- Houses a small robot's electronics on a bench, under a separate flat lid.
- Board: 68.6 x 53.3 mm. From its middle, 3.2 mm holes at (-19, 24.1), (-20.3, -24.1), (31.7, 8.9) and (31.7, -19). The first has no room for a screw head.
- Boards on top reach 33 mm above its underside; wires leave upward.
- At the board's -x end: a USB type B port at y 11.4, 6.9 mm above the underside and reaching 6.2 mm past the board's edge, and a power jack at y -18. That jack takes 20 V at most and must be shut off.
- 24 V enters by a panel socket: M12 neck with flats 11 mm apart, reaching 18.5 mm in from the wall's outer face.
- The lid's rocker switch hangs 20 mm down, beside the boards.
- The lid has air slots over the drivers. A notch in its +x edge, 11.2 mm wide about the board's y 0 and 10.5 mm deep, lets the wires in with whatever holds them.
- M2.3 x 6 thread-forming screws hold the board, and the lid at its four corners.
- 18 wires, up to 1.3 mm thick, come from above; a tug mustn't reach their plugs.
- Three motor drivers need air.
- Bench room: 100 x 130 mm, 80 mm high. Two M3 screws hold the case down.
- 20 a year.

The boards take one side and the 24 V parts the other, which gives a box 86 x 90 x 52 mm. With its two bench ears it is 114 mm long. Walls and floor are 1.6 mm. At 20 a year I print it in PETG, on its floor and without supports.

The board stands on four 5 mm high bosses. Three take screws, and the fourth has a 3 mm peg where a screw head won't fit. The boards then end 12.6 mm below the lid, which leaves room for the wires to bend.

The USB window is 13 x 12 mm. Its cut corners leave a 10 mm roof to bridge. The wall stays closed in front of the board's own jack, so the 24 V plug can't go in there.

A post 8 x 5 mm rises 14 mm above the rim. All 18 wires are tied against its inner face, so it takes a tug before their plugs do; a groove in its outer face holds the tie in place. Seven slots in one side wall, from 8 to 34 mm up, let air in.

The part in FreeCAD (millimetres):

```python
"""Controller case, from the middle of its underside. The board's middle is at x 0, y 14, and its underside at z 6.6."""

import FreeCAD as App
import Part
from FreeCAD import Vector

SIDES = (-1, 1)
M3_CLEAR = 3.4
LEAD_IN = 0.4  # chamfer of mouths, and of edges that lie on the printer's bed
TIE_T = 1
PCB_T = 1.6
UNO_HOLES, UNO_HOLE = ((-19, 24.1), (-20.3, -24.1), (31.7, 8.9), (31.7, -19)), 3.2  # the first is too near a header for a screw's head
USB_Y, USB_Z = 11.4, PCB_T + 5.3
CASE_L, CASE_W, CASE_H, CASE_WALL = 86, 90, 52, 1.6  # floor and lid are as thick as the walls
CASE_BOSS, CASE_PILOT, CASE_HOLE_DEPTH = 6, 2, 5.5
CASE_EAR_W, CASE_EAR_T = 12, 3  # two M3 screws hold it on the bench
UNO_Y, UNO_Z, PEG_D = 14, CASE_WALL + 5, UNO_HOLE - 0.2
USB_WINDOW, USB_CORNER = (13, 12), 1.5  # for a type B plug; the wall beside it shuts the Uno's own DC jack off from the 24 V plug
VENT_L, VENT_W, VENT_PITCH, VENTS, VENT_Z = 26, 2, 6, 7, 21
POST_W, POST_T, POST_RISE, POST_GROOVE = 8, 5, 14, 5  # all wires from the robot are tied to it
POST_X, POST_TIE_Z = CASE_L / 2 - POST_T, CASE_H + POST_RISE / 2
BAY_Y = -28  # beside the boards, for the supply's socket and switch
JACK_Z = 16
JACK_NECK = 12
JACK_FLATS = 11
JACK_PLAY = 0.2
LID_SCREWS = [(u * (CASE_L - CASE_BOSS) / 2, v * (CASE_W - CASE_BOSS) / 2) for u in SIDES for v in SIDES]
BOARD_SEATS = [(x, y + UNO_Y, UNO_Z) for x, y in UNO_HOLES]


def rounded_box(length, width, height, radius):
    """Box with round upright edges, from the middle of its underside."""
    box = Part.makeBox(length, width, height, Vector(-length / 2, -width / 2, 0))
    return box.makeFillet(radius, [e for e in box.Edges if e.BoundBox.ZLength > height / 2])


def slot(between, width, height):
    """Slot along y, from the middle of its underside; between is the distance of its ends' centres."""
    r, s = width / 2, between / 2
    outline = Part.Wire([
        Part.Arc(Vector(r, s, 0), Vector(0, s + r, 0), Vector(-r, s, 0)).toShape(),
        Part.LineSegment(Vector(-r, s, 0), Vector(-r, -s, 0)).toShape(),
        Part.Arc(Vector(-r, -s, 0), Vector(0, -s - r, 0), Vector(r, -s, 0)).toShape(),
        Part.LineSegment(Vector(r, -s, 0), Vector(r, s, 0)).toShape(),
    ])
    return Part.Face(outline).extrude(Vector(0, 0, height))


case = rounded_box(CASE_L, CASE_W, CASE_H, CASE_BOSS / 2)

# ears
ears = slot(CASE_W + CASE_EAR_W, CASE_EAR_W, CASE_EAR_T)
case = case.fuse(ears).removeSplitter()
case = case.cut([Part.makeCylinder(M3_CLEAR / 2, CASE_EAR_T, Vector(0, v * (CASE_W + CASE_EAR_W) / 2, 0)) for v in SIDES])
underside = min(case.Faces, key=lambda f: f.CenterOfMass.z)
case = case.makeChamfer(LEAD_IN, underside.OuterWire.Edges)

cavity = Part.makeBox(CASE_L - 2 * CASE_WALL, CASE_W - 2 * CASE_WALL, CASE_H,
                      Vector(CASE_WALL - CASE_L / 2, CASE_WALL - CASE_W / 2, CASE_WALL))
boss = rounded_box(CASE_BOSS, CASE_BOSS, CASE_H, CASE_BOSS / 3)
cavity = cavity.cut([boss.translated(Vector(x, y, CASE_WALL)) for x, y in LID_SCREWS])
case = case.cut(cavity)

# Arduino Uno R3 hole pattern: a peg and three screws
seats = [Part.makeCylinder(CASE_BOSS / 2, UNO_Z - CASE_WALL, Vector(x, y, CASE_WALL)) for x, y, z in BOARD_SEATS]
case = case.multiFuse(seats).removeSplitter()
peg_base = Vector(*BOARD_SEATS[0])
peg = Part.makeCylinder(PEG_D / 2, PCB_T, peg_base)
peg_tip = Part.makeCone(PEG_D / 2, PEG_D / 2 - LEAD_IN, LEAD_IN, peg_base + Vector(0, 0, PCB_T))
case = case.fuse(peg.fuse(peg_tip)).removeSplitter()

holes = []
for x, y, z in BOARD_SEATS[1:] + [(x, y, CASE_H) for x, y in LID_SCREWS]:
    pilot = Part.makeCylinder(CASE_PILOT / 2, CASE_HOLE_DEPTH, Vector(x, y, z - CASE_HOLE_DEPTH))
    mouth = Part.makeCone(CASE_PILOT / 2, CASE_PILOT / 2 + LEAD_IN, LEAD_IN, Vector(x, y, z - LEAD_IN))
    holes.append(pilot.fuse(mouth))
case = case.cut(holes)

post = Part.makeBox(POST_T, POST_W, CASE_H + POST_RISE - CASE_WALL, Vector(POST_X, UNO_Y - POST_W / 2, CASE_WALL))
post = post.makeChamfer(TIE_T / 2, [e for e in post.Edges if e.CenterOfMass.z > CASE_H + POST_RISE - 0.01])
case = case.fuse(post).removeSplitter()

# the tie's groove
groove = Part.makePolygon([
    Vector(CASE_L / 2 - depth, UNO_Y - POST_W / 2, POST_TIE_Z + rise)
    for depth, rise in (
        (0, -POST_GROOVE / 2 - TIE_T),
        (TIE_T, -POST_GROOVE / 2),
        (TIE_T, POST_GROOVE / 2),
        (0, POST_GROOVE / 2 + TIE_T),
        (0, -POST_GROOVE / 2 - TIE_T),
    )
])
case = case.cut(Part.Face(groove).extrude(Vector(0, POST_W, 0)))

window = Part.makeBox(CASE_WALL, USB_WINDOW[0], USB_WINDOW[1],
                      Vector(-CASE_L / 2, UNO_Y + USB_Y - USB_WINDOW[0] / 2, UNO_Z + USB_Z - USB_WINDOW[1] / 2))
window = window.makeChamfer(USB_CORNER, [e for e in window.Edges if e.BoundBox.XLength > CASE_WALL / 2])
case = case.cut(window)

# for the panel socket's M12 neck and its flats
neck = Part.makeCylinder((JACK_NECK + JACK_PLAY) / 2, CASE_WALL, Vector(-CASE_L / 2, BAY_Y, JACK_Z), Vector(1, 0, 0))
flats = Part.makeBox(CASE_WALL, 2 * JACK_NECK, JACK_FLATS + JACK_PLAY,
                     Vector(-CASE_L / 2, BAY_Y - JACK_NECK, JACK_Z - (JACK_FLATS + JACK_PLAY) / 2))
case = case.cut(neck.common(flats))

# air inlet
vent = slot(VENT_L - VENT_W, VENT_W, CASE_WALL)
upright = App.Rotation(Vector(1, 0, 0), 90)
vents = []
for i in range(VENTS):
    place = App.Placement(Vector((i - (VENTS - 1) / 2) * VENT_PITCH, CASE_W / 2, VENT_Z), upright)
    vents.append(vent.transformed(place.toMatrix()))
case = case.cut(vents)

result = case.removeSplitter()
Part.show(result)
```
